- Protects a Ø2.0 fibre cable from sharp bends where it leaves a plug; the installer also pushes the plug home by it.
- Datum: plug's nose tip x = 0, x rearward; mm.
- Front: plug's rear face at x 26.5, 9 × 7; a Ø4.2 post is bare from there to x 28.
- Metal crimp to hold on to: hexagon 5 across flats (5.46 over its rounded corners), x 28 to 32.7; cone to x 34.2; hexagon 2.8 across flats to x 38.
- Rear end no further than x 69.
- Load: 20 N sideways on the cable, from any direction.
- Pushed on from the rear, after crimping, without glue.
- Dry indoor air, −20 to +70 °C; 160,000 a year.

Flexing and snapping on both call for an elastomer, so the boot is moulded in TPE.

It fills the space from x 26.5 to 59. Inside the front edge a bead narrows the bore to 4.2 mm and drops into the gap ahead of the crimp. Behind it the 5.1 mm bore squeezes the hexagon's corners. The bead is ramped both ways, to ride over the crimp and to strip off the mould's core pin; stripping stretches it from 4.2 to 5.1 mm, 21%. The outer slides open first to give it room to swell.

The outside is 7 mm at the front, stays near that to x 43 and tapers to 3.3 mm, so that it gets softer towards the cable. Five pairs of notches, each 1 mm wide at 2 mm pitch, alternate between above and below and the two sides, so it bends in both planes. At the tip the bore closes to the cable's 2.0 mm.

The part in OpenSCAD (millimetres):

```openscad
// Boot.

$fn = 96;

PUSH_END = 26.5;
POST_END = 32.5;
CRIMP_X = 28;
CRIMP_STEP = 34;
CRIMP_END = 38;
CRIMP_AF = [5, 2.8];
BEAD = 0.45;
BOOT_KNEE = 43;
BOOT_END = 59;
BOOT_D = [7, 6.8, 3.3];
KNEE_R = 30;
NOTCH_X = 44;
NOTCH_W = 1;
NOTCH_PITCH = 2;
NOTCHES = 5;
LEG_D = 2;

root = BOOT_D[0] / 2;
knee = BOOT_D[1] / 2;
tip = BOOT_D[2] / 2;
post = CRIMP_AF[0] / 2 + 0.05;  // it squeezes the corners of the large hexagon
jacket = CRIMP_AF[1] / 2 + 0.15;

// The rounded knee, from the tip side to the root side.
tip_normal = 90 + atan2(tip - knee, BOOT_END - BOOT_KNEE);
root_normal = 90 + atan2(knee - root, BOOT_KNEE - PUSH_END);
mid_normal = (tip_normal + root_normal) / 2;
knee_centre = [BOOT_KNEE, knee]
    - KNEE_R / cos((root_normal - tip_normal) / 2) * [cos(mid_normal), sin(mid_normal)];
knee_steps = 8;
knee_arc = [
    for (i = [0 : knee_steps])
        let (a = tip_normal + (root_normal - tip_normal) * i / knee_steps)
        knee_centre + KNEE_R * [cos(a), sin(a)]
];

// The wall as [x, radius].
points = concat(
    [
        [PUSH_END, post],
        [PUSH_END + 0.6, post - BEAD],
        [CRIMP_X - 0.35, post - BEAD],  // a bead, ramped both ways, that snaps over the crimp
        [CRIMP_X, post],
        [POST_END + 0.3, post - 0.05],
        [CRIMP_STEP + 0.5, jacket + 0.05],
        [CRIMP_END + 0.5, jacket],
        [BOOT_KNEE - 3, 1.2],
        [BOOT_END, LEG_D / 2],
        [BOOT_END, tip]
    ],
    knee_arc,
    [[PUSH_END, root]]
);

module wall() {
    rotate([0, 90, 0])
        rotate_extrude()
            polygon([for (p = points) [p[1], p[0]]]);
}

module notches() {
    for (k = [0 : NOTCHES - 1], side = [0, 180])  // flex notches, in turn above and beside
        translate([NOTCH_X + k * NOTCH_PITCH, 0, 0])
            rotate([90 * (k + 1) + side, 0, 0])
                translate([0, LEG_D / 2 + 0.8, -root])
                    cube([NOTCH_W, root, 2 * root]);
}

module boot() {
    difference() {
        wall();
        notches();
    }
}

boot();
```
